Under a tenoning head, two V-belts run in a closed case. This part is its bottom. It comes off, together with the case's wall, whenever the belts are changed.

- Datum: the spindle's axis and the line from it toward the motor.
- The wall stands on this part and is joined to it for good. It is 2 mm thick and 72 mm high. Its outside has a radius of 56 mm about the spindle and 86 mm about a point 396.5 mm along the line, with straight sides between.
- Two pillars, 16 mm thick with M6 threads in their ends, come down to this part on the line, at 100 and 250 mm. They carry floor and wall.
- The belts' inner faces stay at least 47 mm from the line between the pillars.
- Wood dust and belt wear must fall out, and no finger may get in.
- 120 a year.

A closed bottom would fill with dust, so the floor has seven slots between the pillars. Each is 60 mm long and 6 mm wide, too narrow for a finger. They end 30 mm from the centre line, at least 17 mm short of the belts, so nothing moves directly above them. Together they open about 25 cm².

The outline is that of the wall's outside, so the wall stands on the floor's edge all round and is welded from inside.

Sheet of 2 mm is enough, although the floor reaches 232 mm beyond the second pillar: the welded wall stiffens its whole edge like a flange 72 mm high. Floor and wall together weigh about 2.5 kg, which one person can hold while undoing the screws. There are only two, through 6.6 mm holes under the pillars.

The part is flat, so it is laser-cut from mild steel S235. It is zinc-plated after welding, which covers the seam as well.

The model, in CadQuery:

```python
"""Belt case floor."""

import math
import cadquery as cq

CLEAR = {4: 4.5, 5: 5.5, 6: 6.6, 8: 9, 10: 11, 12: 13.5, 16: 17.5}  # ISO 273 clearance holes
SHEET_BREAK = 0.3
THIN_SHEET = 2
MOTOR_X = 375
MOTOR_Y = -33
MOTOR_OUT = 20
CASE_SPINDLE_R = 56
CASE_MOTOR_R = 86
CASE_PILLARS = (100, 250)
CASE_VENTS, CASE_VENT = [175 + 15 * k for k in range(-3, 4)], (60, 6)  # dust falls out, and no finger gets in


def polar(r, angle):
    return r * math.cos(math.radians(angle)), r * math.sin(math.radians(angle))


BELT_SPAN = math.hypot(MOTOR_X, MOTOR_Y)
CASE_SPAN = BELT_SPAN + MOTOR_OUT
CASE_SLOPE = 90 + math.degrees(math.asin((CASE_MOTOR_R - CASE_SPINDLE_R) / CASE_SPAN))


def case_plan(plane):
    """The belt case's outline, with x from the spindle toward the motor."""
    small = [polar(CASE_SPINDLE_R, angle) for angle in (-CASE_SLOPE, 180, CASE_SLOPE)]
    large = [(x + CASE_SPAN, y) for x, y in (polar(CASE_MOTOR_R, angle) for angle in (CASE_SLOPE, 0, -CASE_SLOPE))]
    return (
        plane.moveTo(*small[0])
        .threePointArc(*small[1:])
        .lineTo(*large[0])
        .threePointArc(*large[1:])
        .close()
    )


def make_belt_case_floor():
    floor = case_plan(cq.Workplane("XY", origin=(0, 0, -THIN_SHEET / 2))).extrude(THIN_SHEET)
    floor = (
        floor.faces(">Z")
        .workplane(origin=(0, 0, 0))
        .pushPoints([(x, 0) for x in CASE_PILLARS])
        .hole(CLEAR[6])
    )
    floor = (
        floor.faces(">Z")
        .workplane(origin=(0, 0, 0))
        .pushPoints([(x, 0) for x in CASE_VENTS])
        .slot2D(*CASE_VENT, angle=90)
        .cutThruAll()
    )
    # Where the narrow, cut faces meet the two skins.
    return floor.faces("|Z").edges().chamfer(SHEET_BREAK)


result = make_belt_case_floor()
```
